Each lamp of a greenhouse moth trap is built on this part, which cools a 10 W light emitter and holds the lamp together. A trap has five, so 1,500 are needed a year.

Positions are from the lamp's axis, with x towards the lead:
- Front: an emitter 36 mm square, with four M3 screws on a 28 mm square. A gasket seals on a flat ring from 29.5 to 33 mm radius. A bezel of 41 mm radius takes four M3 screws at 38 mm radius, on the diagonals.
- The emitter's lead goes straight through to the back at x = 23, in a 6 mm hole with a rubber seal.
- Back: a flat bracket, 16 mm wide, with two M4 screws at y = 12 and y = 24. The trap's centre lamp has a flat bar there instead, 20 mm wide, which runs along y across the whole back and takes the same two screws.
- The part stands in the fan's intake air, and may reach 60 mm from the axis.
- In air of 40 °C the emitter's seat should stay below 100 °C. The air is wet.

With 1,500 a year, a die pays, and it gives fins, bosses and pocket in one shot. I cast A380, then face the front for the emitter and gasket, and tap it from both sides. Powder coat protects it.

Twenty-four fins, 16 mm deep and 22 mm high, offer about 0.017 m²; with the core's wall it is some 0.02 m². If all 10 W became heat, at 10 W/m²K, the rise would be 50 K, or 90 °C at the seat. That is to be measured.

The outside drafts by 2.2° from the front, so a fin thins from 3.2 to 1.5 mm. The core's 34 mm radius gives the gasket a closed, flat ring. A pocket from the back leaves a 4 mm plate under the emitter and saves metal; bosses stand in it for the screws and the lead, each tied to the wall by a web. The four diagonal fins swell to 7 mm to take the bezel's screws.

The part in CadQuery (millimetres):

```python
"""Heat sink."""

import math
import cadquery as cq

PITCH = {3: 0.5, 4: 0.7, 5: 0.8, 6: 1, 8: 1.25, 12: 1.75, 16: 2}
SINK_R, SINK_CORE_R, SINK_H, FINS, FIN_T, RIB_T, FIN_ROOT, SINK_DRAFT = 50, 34, 22, 24, 3.2, 7, 1, 2.2
SINK_POCKET_R, SINK_PLATE, SINK_WEB, SINK_BOSSES, SINK_FILLET, SINK_FLOOR_FILLET = 31.5, 4, 1.6, (2.5, 3.6, 4.5), 1.6, 0.8
SINK_TAP, LEAD_X, LEAD_HOLE = 9, 23, 6
LED_HOLES = 28
BEZEL_SCREW_R = 38
BRACKET_HOLES = (12, 24)
FRONT = cq.Workplane("XY", origin=(0, 0, SINK_H))
BACK = cq.Workplane(cq.Plane(origin=(0, 0, 0), xDir=(-1, 0, 0), normal=(0, 0, -1)))


def sin(angle):
    return math.sin(math.radians(angle))


def cos(angle):
    return math.cos(math.radians(angle))


def diagonals(r):
    return [(r * cos(a), r * sin(a)) for a in range(45, 360, 90)]


def square(x, y):
    return [(x, y), (-x, y), (-x, -y), (x, -y)]


def tapped_holes(body, side, points, size, depth):
    """Blind; the tap drill goes two pitches deeper than the thread."""
    return (
        body.copyWorkplane(side)
        .pushPoints(points)
        .hole(size, depth)
        .copyWorkplane(side)
        .pushPoints(points)
        .hole(size - PITCH[size], depth + 2 * PITCH[size])
    )


LED_SCREWS = square(LED_HOLES / 2, LED_HOLES / 2)
BEZEL_SCREWS = diagonals(BEZEL_SCREW_R)


def sink_section():
    """Radial fins, at the front; the four on the diagonals swell round the bezel's screws."""
    fin = (
        cq.Workplane("XY")
        .center(SINK_R - FIN_T / 2 - SINK_CORE_R / 2, 0)
        .slot2D(SINK_CORE_R + FIN_T, FIN_T)
        .extrude(-SINK_H)
    )
    rib = cq.Workplane("XY").center(BEZEL_SCREW_R - RIB_T / 2, 0).slot2D(2 * RIB_T, RIB_T).extrude(-SINK_H)
    blank = cq.Workplane("XY").circle(SINK_CORE_R).extrude(-SINK_H)
    for i in range(FINS):
        blank = blank.union(fin.rotate((0, 0, 0), (0, 0, 1), i * 360 / FINS))
    for a in range(45, 360, 90):
        blank = blank.union(rib.rotate((0, 0, 0), (0, 0, 1), a))

    section = cq.Face.makeFromWires(blank.faces(">Z").val().outerWire())
    roots = [v for v in section.Vertices() if math.hypot(v.X, v.Y) < SINK_R - FIN_T and abs(math.hypot(v.X, v.Y) - BEZEL_SCREW_R) > 1]
    return section.fillet2D(FIN_ROOT, roots).outerWire()


def sink_core():
    """The room in the back; a web ties each boss to the wall"""
    bosses = [*[(*at, SINK_BOSSES[0]) for at in LED_SCREWS], *[(0, y, SINK_BOSSES[1]) for y in BRACKET_HOLES], (LEAD_X, 0, SINK_BOSSES[2])]
    mouth = cq.Sketch().circle(SINK_POCKET_R)
    for x, y, r in bosses:
        at = cq.Location(cq.Vector(x, y, 0), cq.Vector(0, 0, 1), math.degrees(math.atan2(y, x)))
        web = at * cq.Location(cq.Vector(SINK_POCKET_R / 2, 0, 0))
        mouth = mouth.push([at]).circle(r, mode="s").push([web]).rect(SINK_POCKET_R, SINK_WEB, mode="s").reset()
    mouth = mouth.clean().vertices().fillet(SINK_FILLET).reset()
    return (
        cq.Workplane("XY")
        .placeSketch(mouth)
        .extrude(SINK_H - SINK_PLATE, taper=SINK_DRAFT)
        .faces(">Z")
        .edges()
        .fillet(SINK_FLOOR_FILLET)
    )


def sink_casting():
    section = sink_section()
    back = section.offset2D(-SINK_H * math.tan(math.radians(SINK_DRAFT)), "intersection")[0]
    front = section.moved(cq.Location(cq.Vector(0, 0, SINK_H)))
    fins = cq.Solid.makeLoft([front, back])
    return cq.Workplane(obj=fins).cut(sink_core())


part = sink_casting()
part = tapped_holes(part, FRONT, LED_SCREWS + BEZEL_SCREWS, 3, SINK_TAP)
part = tapped_holes(part, BACK, [(0, y) for y in BRACKET_HOLES], 4, SINK_TAP + 1)
part = part.copyWorkplane(FRONT).pushPoints([(LEAD_X, 0)]).hole(LEAD_HOLE)

result = part
```
